A meter socket block has seven terminals along its sides for voltage and pulse wires, 12 AWG and 1 A at most, and each wire enters from the outside and is clamped with a screwdriver from the front. The terminal is held by an M4 screw from behind, the datum, which reaches 5.5 mm beyond the seat; the seat is the end of a brass sleeve round the screw, 7 mm outside, which brings the current and stands 0.1 mm above the floor of a plastic recess. The recess is 11 mm wide, rises 1 mm above the seat, begins 6.2 mm inward of the screw and is open outward. An earthed steel guide stands 20.5 mm outward of the screw, with its nearest edge 13.5 mm to one side of the terminal's centre line, and 9.5 mm of air must remain between them at 600 V; we need 28,000 a year.

The terminal must take two screws from opposite sides and still end well short of earthed steel. One aluminium extrusion has the whole side outline, so each piece is only a 10.5 mm slice, drilled, tapped and tinned.

A tang 5 mm thick carries the M4 thread, about seven turns. It puts the fixing screw 10.5 mm away from the wire screw, so neither limits the other's depth.

The wire hole is 4 mm, and the M6 thread above it has 6.5 mm of metal. Under the screw the tap drill ends in a flat, 0.25 mm above the hole's lowest point, which leaves a level ledge on each side of a groove 1.9 mm wide. The wire lies in the groove until the screw's end flattens it onto the ledges.

The body ends 15.25 mm outward of the fixing screw. That leaves 5.25 mm lengthwise and 8.25 mm sideways to the guide, or 9.8 mm through air. In the recess the slice has 0.25 mm of play on each side, so tightening can turn it only slightly.

The part in build123d (millimetres):

```python
"""Side terminal. The origin is level with the seat, under the wire screw; the fixing screw, the brief's datum, is at x = -10.5, and the wire enters from +x."""

from collections import namedtuple
from build123d import *

CLEAR_M5 = 5.5
Lug = namedtuple("Lug", "length width height wire at screw tang fixing")
SIDE_LUG = Lug(9.5, 10.5, 16, 4, 7.5, 6, 11.5, 4)
TANG_T, HEEL = 5, 2.2  # the tang's thickness; the heel's bevel is only for lugs without a tang
WIRE_SEAT, RUN_OUT = 0.25, 2  # the tap drill ends flat above the wire hole's floor; the screw's dog point reaches down to it
BLIND_THREAD, BLIND_HOLE = 7.6, 8.8  # the first is more than the tang's thickness, so the fixing hole goes right through; the second is only for lugs without a tang
TAP_DRILL = {3: 2.5, 4: 3.3, 6: 5, 8: 6.8}
UP = (Align.CENTER, Align.CENTER, Align.MIN)
CUT = Mode.SUBTRACT


def pin(places, d, low, high, mode=CUT):
    with Locations([(x, y, low) for x, y in places]):
        Cylinder(d / 2, high - low, align=UP, mode=mode)


def fixing_x(size):
    return -(size.length + size.tang) / 2 if size.tang else 0


def lug_section(size):
    """The extrusion's outline in x and z."""
    half = size.length / 2
    back = [(-half, TANG_T), (-half - size.tang, TANG_T), (-half - size.tang, 0)] if size.tang else [(-half, HEEL), (HEEL - half, 0)]
    return [(half, 0), (half, size.height), (-half, size.height)] + back


def anvil(size):
    """Height of the flat floor under the set screw."""
    return size.at - size.wire / 2 + WIRE_SEAT


size = SIDE_LUG

with BuildPart() as body:
    with BuildSketch(Plane.XZ):
        Polygon(*lug_section(size), align=None)
    extrude(amount=size.width / 2, both=True)
    with Locations((0, 0, size.at)):
        Cylinder(size.wire / 2, size.length, rotation=(0, 90, 0), mode=CUT)
    pin([(0, 0)], size.screw, anvil(size) + RUN_OUT, size.height)
    pin([(0, 0)], TAP_DRILL[size.screw], anvil(size), size.height)
    pin([(fixing_x(size), 0)], 4 if size.fixing == 4 else CLEAR_M5, 0, BLIND_THREAD)
    if not size.tang:
        pin([(0, 0)], TAP_DRILL[4], 0, BLIND_HOLE)

result = body.part
```
